Each of two belt tracks that carry 15 kg pallets needs an inner side plate, 80 a year, and one design must serve both. Measured back from the front roller's axle and up from the deck, that 12 mm axle is 65 high and shifts 10 mm either way, pulled forward by an M5 screw from the front; the drive shaft, 15 mm, is at 1,280 and 65 high, in a flanged bearing on two M6 screws 53 mm apart. M5 screws hold the belt's bed every 145 mm from 60 to 1,220, 92 high, and three stands at 220, 460 and 1,150, 17 high, whose ledges are 10 high; an M6 tie rod meets it at 1,055, 65 high, and a sensor takes M3 screws at 820, 55 and 75 high. Pallets ride 102 high.

Load is small: half a pallet, 74 N, midway between stands 690 mm apart gives 13 N m and about 1 MPa. Thickness follows from the fixings. In 10 mm plate the bearing's M6 screws get 10 mm of thread, and the 5.5 mm hole for the take-up screw, drilled into the front edge, keeps 2.25 mm on each side.

The plate rests on the stands' ledges and ends 99 mm up, 3 mm under the pallets, so it is 89 mm high. It is 1,362 mm long, which encloses both rollers' axes.

The outline, the 12.3 mm wide axle slot and the 17 mm shaft hole are laser-cut from 6061-T6. The small holes follow in a jig. Those in its face run straight through, sensor threads included, so the same plate fits either track.

CAD program (CadQuery, mm):

```python
"""Inner cheek. y runs to the back, from 690 behind the front roller's axle; z runs up from the deck."""

import cadquery as cq

CLEAR = {3: 3.4, 4: 4.5, 5: 5.5, 6: 6.6, 8: 9, 10: 11}
ROLLER_D = 70
ROLLER_Z = 65
IDLER_Y = -690
DRIVE_Y = 590
CHEEK_T = 10
CHEEK_Y = (-730, 632)
CHEEK_LOW = 10
INNER_TOP = 99
BED_T, BED_Y = 16, (-650, 550)
BED_SCREW_Y, BED_SCREW_Z = [BED_Y[0] + 20 + 145 * k for k in range(9)], ROLLER_Z + (ROLLER_D - BED_T) / 2
STAND_Y = (-470, -230, 460)
STAND_SCREW_Z = 17
AXLE_D = 12
TAKE_UP = 20
SHAFT_D = 15
FLANGE_HOLES = 53
TIE_Y = 365
EYE_Y, EYE_Z = 130, (55, 75)


def span(size, middle=0):
    return middle - size / 2, middle + size / 2


def cheek(top):
    """A side plate of one track, about x = 0."""
    return (
        cq.Workplane("YZ")
        .center(sum(CHEEK_Y) / 2, (top + CHEEK_LOW) / 2)
        .rect(CHEEK_Y[1] - CHEEK_Y[0], top - CHEEK_LOW)
        .extrude(CHEEK_T / 2, both=True)
        .edges("|X")
        .fillet(3)
        .copyWorkplane(cq.Workplane("XZ", origin=(0, CHEEK_Y[0], ROLLER_Z)))
        .pushPoints([(0, 0)])
        .hole(CLEAR[5], IDLER_Y - CHEEK_Y[0] - TAKE_UP / 2)
        .copyWorkplane(cq.Workplane("YZ", origin=(CHEEK_T / 2, 0, 0)))
        .pushPoints([(IDLER_Y, ROLLER_Z)])
        .slot2D(TAKE_UP + AXLE_D + 0.3, AXLE_D + 0.3)
        .cutBlind(-CHEEK_T)
        .pushPoints([(y, BED_SCREW_Z) for y in BED_SCREW_Y] + [(y, STAND_SCREW_Z) for y in STAND_Y])
        .hole(CLEAR[5])
    )


result = (
    cheek(INNER_TOP)
    .pushPoints([(DRIVE_Y, ROLLER_Z)])
    .hole(SHAFT_D + 2)
    .pushPoints([(y, ROLLER_Z) for y in span(FLANGE_HOLES, DRIVE_Y)])
    .hole(6)
    .pushPoints([(TIE_Y, ROLLER_Z)])
    .hole(CLEAR[6])
    .pushPoints([(EYE_Y, z) for z in EYE_Z])
    .hole(3)
)
```
